Design the floor, back and roof of the inner box of a concrete-filled safe; 1,000 are needed a year. The room inside is 380 mm wide and 400 mm high. Flat side plates, 2 mm thick, 404 mm high and 309 mm deep, close it left and right, and its front edges are welded to a steel frame 309 mm in front of the back's outer face. Two anchor sleeves with 65 mm collars and 42 mm recesses are welded on from outside: one under the floor, on the centre line and 177 mm in front of that face, one behind the back, 60 mm below mid-height. Each is closed from inside by a cap with a flange 45 mm across and 1.5 mm thick, which shouldn't stand proud. Wet concrete, up to 0.35 m deep at 2.8 kg a litre, presses on the outside while the box lies face down.

One sheet folded to a U gives floor, back and roof with two bends and no seam between them. The ends stay open, so the side plates can be fitted out flat before they close the box, and the legs leave the press brake freely.

It is S235, 2 mm thick, laser-cut, 380 mm long and 404 mm high outside. That thickness matches the side plates for welding. Under the wet fill, the floor should bulge by about half a millimetre, an estimate to be tested; once cured, the concrete backs it.

Both bends have a 2 mm inside radius. The two anchor holes are 47 mm across. They let the 45 mm cap flange sink into the sheet's thickness and rest on the ring of the collar's face that shows. Only 1 mm stays free round the flange, too little for a weld bead, so each collar is welded to the sheet all round its 65 mm outer edge, on the concrete's side, and the hole stays clean. Paint follows the welding.

CAD program (CadQuery, mm):

```python
"""Liner. Floor, back and roof; the outside of the back lies on z = 0."""

import cadquery as cq

WIDTH, HEIGHT, DEPTH, WALL = 480, 500, 450, 50
FRONT_T = 8
LINER_T = 2
REBATE = 35
ROOM_W, ROOM_H = WIDTH - 2 * WALL, HEIGHT - 2 * WALL
FRAME_D = 50
STEP_Z = FRONT_T + REBATE
LINER_Z = STEP_Z + FRAME_D
LINER_D = DEPTH - WALL + LINER_T - LINER_Z
FLOOR_ANCHOR_Z = DEPTH / 2
BACK_ANCHOR_Y = -60
CAP_D = 45


def block(height, depth, radius):
    """Block standing on the open front of the liner, rounded along the back."""
    return (
        cq.Workplane("XY", origin=(0, 0, -LINER_D))
        .box(ROOM_W, height, depth, centered=(True, True, False))
        .edges("|X and >Z")
        .fillet(radius)
    )


back_hole = (
    cq.Workplane("XY", origin=(0, BACK_ANCHOR_Y, 0))
    .circle(CAP_D / 2 + 1)
    .extrude(-LINER_T)
)
floor_hole = (
    cq.Workplane("XZ", origin=(0, -ROOM_H / 2, FLOOR_ANCHOR_Z - LINER_Z - LINER_D))
    .circle(CAP_D / 2 + 1)
    .extrude(LINER_T)
)

result = (
    block(ROOM_H + 2 * LINER_T, LINER_D, 2 * LINER_T)
    .cut(block(ROOM_H, LINER_D - LINER_T, LINER_T))
    .cut(back_hole)
    .cut(floor_hole)
)
```
